- Closes a three-pole 600 V switch from above, holds its rotor down and keeps a 12 mm test finger off the supply side.
- Datum: rotor axis y0, z0; middle pole x0; supply end +y. Poles at x−30, 0, 30.
- Base: outer walls at x±45 end at z0 up to y24 and are taller beyond. Barriers at x±15 reach z38.5, with 15 to 16.4 mm slots over the rotor. The supply deck is at z15.2 up to y91. Screws, 3.5 mm: (−50.5,16), (±50.5,−36), seats z0.
- Rotor journals: 14 mm at x±45.
- Supply lugs: top z36, wire holes at z24.25; the wires, up to 10 mm over their insulation, leave toward +y. Set screws at y62.75 rise to z40.4; 4 mm hex key.
- Supply contacts: backs at z16, y27 to 38, pushed upward by closing blades.
- Arc plates: y−34, seat z30.5, 2.9 mm screws.
- Cover above: z56.3.
- 50,000 a year.

The set screws rise to z40.4, above the barriers. I keep the roof low, with its underside at z38.5, and put a turret over each screw: 14 mm wide, 7 mm high, with a 6 mm hole. The key passes, a finger doesn't, and the screw's top stays 7 mm down. The turrets end at z47.5, well under the cover.

The end wall has a window 10.8 mm wide for each wire. The windows are open at the bottom, so the mould's core forms them without a slide, and the base's deck stops about 3 mm short of the wall, too narrow a gap for a finger.

Half-bearings of 14.3 mm keep the rotor down. Tongues fill the barriers' slots above it, and the side walls step inward to lap the base's taller ones. Fins behind the supply contacts back them against the closing blades. Posts carry the arc plates.

The material is PBT-GF30 V0, injection-moulded with a 2 mm roof and mostly 0.6° of draft. Three ears, 3 mm thick, take the screws.

The part in CadQuery (millimetres):

```python
"""Shield."""

import math

import cadquery as cq

POLE_PITCH = 30
DRAFT = 0.6
POLES = [-POLE_PITCH, 0, POLE_PITCH]
SIDE = 1.5 * POLE_PITCH
ROOF = 38.5
ROOF_T = 2
BARRIER_END = 93
DECK_START = 41
SHIELD_START = -44
SEAM_Y = 24
SHIELD_SCREWS, EAR_T = [(-SIDE - 5.5, 16), (-SIDE - 5.5, -36), (SIDE + 5.5, -36)], 3
TURRET_D = 14
TURRET_H = 7
KEY_HOLE_D = 6
ROTOR_D = 14
JAW_DROP = 16
JAW_START = 27
JAW_L = 11
CLIP_T = 0.6
CLIP_W = 10
LUG_BARREL = 12.5
LUG_TANG = 13
LUG_Y = 50
WIRE_Z = 8.25
SET_SCREW_D = 8
SET_SCREW_AT = (LUG_TANG + LUG_BARREL) / 2
ARC_T, ARC_W, ARC_Y, ARC_Z = 1.5, 11, 34, 30.5


def cones(y, z, r1, r2, height):
    """An upright cone at each pole, with its lower end at z."""
    cone = cq.Solid.makeCone(r1, r2, height)
    return cq.Workplane(obj=cq.Compound.makeCompound([cone.translate(cq.Vector(x, y, z)) for x in POLES]))


def jaw_rest(root):
    """A fin that backs a jaw against the closing blade; its notch keeps the jaw spring on. z = 0 is the rotor's axis."""
    middle, top = -JAW_START - JAW_L / 2, -JAW_DROP - 0.2
    notch = cq.Workplane("XY").box(3, CLIP_W + 0.8, 2 * CLIP_T).translate((0, middle, top))
    return (
        cq.Workplane("XY", origin=(0, middle, -root))
        .rect(2.4, JAW_L + 8)
        .extrude(root + top, taper=DRAFT)
        .cut(notch)
    )


def arc_key(root):
    """A wall along an arc plate's outer edge, which keeps it from turning on its screw. z = 0 is the rotor's axis."""
    height = root - ARC_Z + ARC_T
    spread = 2 * height * math.tan(math.radians(DRAFT))
    return (
        cq.Workplane("XY", origin=(0, ARC_Y + ARC_W / 2 + 0.15 + 1.7 / 2, -root))
        .rect(12 + spread, 1.7 + spread)
        .extrude(height, taper=DRAFT)
    )


def shield_form():
    """The solid under the shield's outer faces; z = 0 is the rotor's axis."""
    return (
        cq.Workplane("XY", origin=(0, (SHIELD_START + BARRIER_END + 3) / 2, 0))
        .rect(2 * SIDE + 2.6, BARRIER_END + 3 - SHIELD_START)
        .extrude(ROOF + ROOF_T, taper=DRAFT)
        .union(cones(LUG_Y + SET_SCREW_AT, ROOF + ROOF_T, TURRET_D / 2, TURRET_D / 2 - 0.2, TURRET_H))
    )


def lap_outline(g):
    """The outline of a side wall's lap, grown by g."""
    return [
        (SIDE - 3.3 - g, SEAM_Y - 3 - g),
        (SIDE + g, SEAM_Y - 3 - g),
        (SIDE + g, SEAM_Y - 0.2 + g),
        (SIDE - 1.7 + g, SEAM_Y - 0.2 + g),
        (SIDE - 1.7 + g, DECK_START - 0.3 + g),
        (SIDE - 3.3 - g, DECK_START - 0.3 + g),
    ]


rest = jaw_rest(ROOF).rotate((0, 0, 0), (1, 0, 0), 180)
key = arc_key(ROOF).rotate((0, 0, 0), (1, 0, 0), 180)

cavity = cq.Workplane("XY").rect(2 * SIDE - 2.6, 2 * BARRIER_END - 4).extrude(ROOF, taper=DRAFT)
seam = (
    cq.Workplane("YZ")
    .polyline([
        (SEAM_Y - 0.2, 0), (BARRIER_END + 4, 0), (BARRIER_END + 4, JAW_DROP), (BARRIER_END + 0.4, JAW_DROP),
        (BARRIER_END, ROOF), (SEAM_Y + 0.5, ROOF),
    ])
    .close()
    .extrude(2 * SIDE, both=True)
)
rotor = cq.Workplane("YZ").circle(ROTOR_D / 2 + 0.15).extrude(2 * SIDE, both=True)
shield = shield_form().cut(cavity).cut(seam).cut(rotor)

# each side wall steps in and laps the base's, between the line jaw and earthed steel
lap = (
    cq.Workplane("XY")
    .polyline(lap_outline(0))
    .close()
    .workplane(offset=ROOF)
    .polyline(lap_outline(ROOF * math.tan(math.radians(DRAFT))))
    .close()
    .loft(ruled=True)
)
shield = shield.union(lap).union(lap.mirror("YZ"))

# the end wall lets the line wires through, but no finger
wire_ways = (
    cq.Workplane("XY", origin=(0, 0, JAW_DROP))
    .pushPoints([(x, BARRIER_END) for x in POLES])
    .rect(10.8, 10)
    .extrude(WIRE_Z + 5.5, taper=1)
)
shield = shield.cut(wire_ways)

# ribs lap the barriers beside the line lugs
rib_l = BARRIER_END - DECK_START + 3
ribs = (
    cq.Workplane("XY")
    .pushPoints([
        (x + side * (POLE_PITCH - 4.8) / 2, BARRIER_END + 1 - rib_l / 2) for x in POLES for side in (-1, 1)
    ])
    .rect(1.7, rib_l)
    .extrude(8, taper=1)
    .mirror("XY")
    .translate((0, 0, ROOF))
)
shield = shield.union(ribs)

for x in POLES:
    shield = shield.union(rest.translate((x, 0, 0))).union(key.translate((x, 0, 0)))

# tongues shut the slots in the barriers
tongues = (
    cq.Workplane("XY")
    .pushPoints([(-POLE_PITCH / 2, 0), (POLE_PITCH / 2, 0)])
    .rect(2.2, ROTOR_D + 1.2)
    .extrude(ROOF - ROTOR_D / 2 - 0.6, taper=DRAFT)
    .mirror("XY")
    .translate((0, 0, ROOF))
)
shield = shield.union(tongues)

ears = cq.Workplane("XY").pushPoints(SHIELD_SCREWS).rect(11.4, 10).extrude(EAR_T).edges("|Z").fillet(2)
ear_holes = cq.Workplane("XY").pushPoints(SHIELD_SCREWS).circle(1.9).extrude(EAR_T)
shield = shield.union(ears.cut(ear_holes))

shield = shield.union(cones(-ARC_Y, ARC_Z, 3, 3.2, ROOF - ARC_Z))
shield = shield.cut(cones(-ARC_Y, ARC_Z, 1.25, 1.1, 8.7))

# the turrets: room for the set screws to rise
shield = shield.cut(
    cones(LUG_Y + SET_SCREW_AT, ROOF, SET_SCREW_D / 2 + 0.8, SET_SCREW_D / 2 + 0.6, TURRET_H)
)
key_holes = (
    cq.Workplane("XY", origin=(0, 0, ROOF))
    .pushPoints([(x, LUG_Y + SET_SCREW_AT) for x in POLES])
    .circle(KEY_HOLE_D / 2)
    .extrude(TURRET_H + ROOF_T)
)
shield = shield.cut(key_holes)

result = shield
```
